- One of a pair of side bars that form an upper link of a robot's tool lift. The pair clamps the pivot sleeves between them.
- Datum: the rear pivot; x toward the front pivot, y up.
- Pivots: M8 bolts at x = 0 and 318, y = 0.
- Lift actuator's rod pin: M6 bolt at x = 278, y = 27.
- The pair stands 27.4 apart, either side of a 25 square tube at each end.
- The rod can push the pair with 1,500 N, so 750 N on this bar.
- The tool's sideways load puts 19 N across the bar's end, with both ends held square.
- Swings 34°. Outdoors, mud.
- 120 a year.

All three pins are parallel, so a flat bar does the job, laser-cut from 5 mm S355 and coated.

Across its depth it is lightly loaded. Taken as a beam between the pivots, 750 N at x = 278 gives 750 × 278 × 40 / 318 = 26 N m, or 40 MPa in a 28 mm deep bar. Sideways it is thin, and there 19 N bends it by 3 N m, or 26 MPa. The 5 mm thickness keeps both low.

The actuator's pin lies above the bar's edge, so an ear 22 mm wide rises to it, with 7.8 mm of steel round the 6.4 mm hole. Its inner corners have 3 mm fillets to avoid a sharp notch. The pivot holes are 8.3 mm, close on the bolts, because their position sets the link's length. There is a third 8.3 mm hole at x = 95.

CAD program (build123d, mm):

```python
"""Upper bar."""

from build123d import *

BAR = 5
LUG_HOLE = 6.4
LINK_L = 318
LINK_W = 28
LINK_EAR = (278, 27)
LINK_SPARE_HOLE = 95


def round_holes(points, d):
    """Cuts round holes from the sketch in hand."""
    with Locations(*points):
        Circle(d / 2, mode=Mode.SUBTRACT)


eared = True

with BuildPart() as bar:
    with BuildSketch() as shape:
        with Locations((LINK_L / 2, 0)):
            SlotCenterToCenter(LINK_L, LINK_W)
        if eared:
            with Locations((LINK_EAR[0], LINK_EAR[1] / 2)):
                SlotCenterToCenter(LINK_EAR[1], 22, rotation=90)
            fillet([v for v in shape.vertices() if abs(v.Y - LINK_W / 2) < 1e-3 and 0 < v.X < LINK_L - 1], 3)
            round_holes([LINK_EAR], LUG_HOLE)
        round_holes([(0, 0), (LINK_SPARE_HOLE, 0), (LINK_L, 0)], 8.3)
    extrude(amount=BAR / 2, both=True)

result = bar.part
```
